Each wheel arm on our rover has a round pocket in its outer face, where the fitter reaches the hub drive's screws and plugs. I need the lid that closes it against fine, abrasive dust.

Take the arm's outer face as zero. The pocket is 54 mm across and 8 deep, with a 0.5 mm chamfer at its mouth. Screw heads inside come up to 4 mm below the face. The arm's end is 60 mm wide and rounded about the same centre, so only 3 mm of wall stands round the pocket. Nothing presses on the lid apart from knocks from stones. It has to come off in the field with nothing more than a thin blade, and go back on just as easily. Eight a year.

A 3 mm wall has no room for screws, so the lid is a plug held by the friction of its own seal. I turn it from 6061 bar, which shrugs off stones and needs no tooling.

The plug is 53.94 mm across and 3.5 deep, which leaves 0.5 mm over the screw heads. A groove with a 52.4 mm floor takes an O-ring of 1 mm cord. The gap to the pocket wall is (54 − 52.4) / 2 = 0.8 mm, so the cord is squeezed by 20%: enough to keep dust out and the lid in.

The rim is 58 mm across and stays inside the arm's 60. It touches the arm only within 55.8 mm. Outside that it stands 0.8 mm off the face, and this is where the blade goes in. The top is flat and 1.8 mm thick, with its edge chamfered.

The model, in FreeCAD:

```python
"""Arm cap. An O-ring holds it, and its rim stands off the arm so that a blade gets under."""

import FreeCAD as App
import Part
from FreeCAD import Vector

RUN = 0.06
ARM_CAP_D = 54
ARM_CAP_T = 3.5
ARM_CAP_RIM = 1.8
PRY_GAP = 0.8
CAP_GROOVE = (52.4, -2.4, -1)
CHAMFER = 0.4


def disc(diameter, bottom, top):
    """A round piece about Z between two heights."""
    return Part.makeCylinder(diameter / 2, top - bottom, Vector(0, 0, bottom))


plug, (floor, low, high), rim = ARM_CAP_D - RUN, CAP_GROOVE, ARM_CAP_D + 4

lead_in = Part.makeCone(plug / 2 - CHAMFER, plug / 2, CHAMFER, Vector(0, 0, -ARM_CAP_T))
rim_edge = Part.makeCone(rim / 2, rim / 2 - CHAMFER, CHAMFER, Vector(0, 0, ARM_CAP_RIM - CHAMFER))

cap = lead_in.multiFuse([
    disc(plug, -ARM_CAP_T + CHAMFER, low),
    disc(floor, low, high),
    disc(plug, high, 0),
    disc(rim - 2.2, 0, PRY_GAP),
    disc(rim, PRY_GAP, ARM_CAP_RIM - CHAMFER),
    rim_edge,
]).removeSplitter()

result = cap
Part.show(result)
```
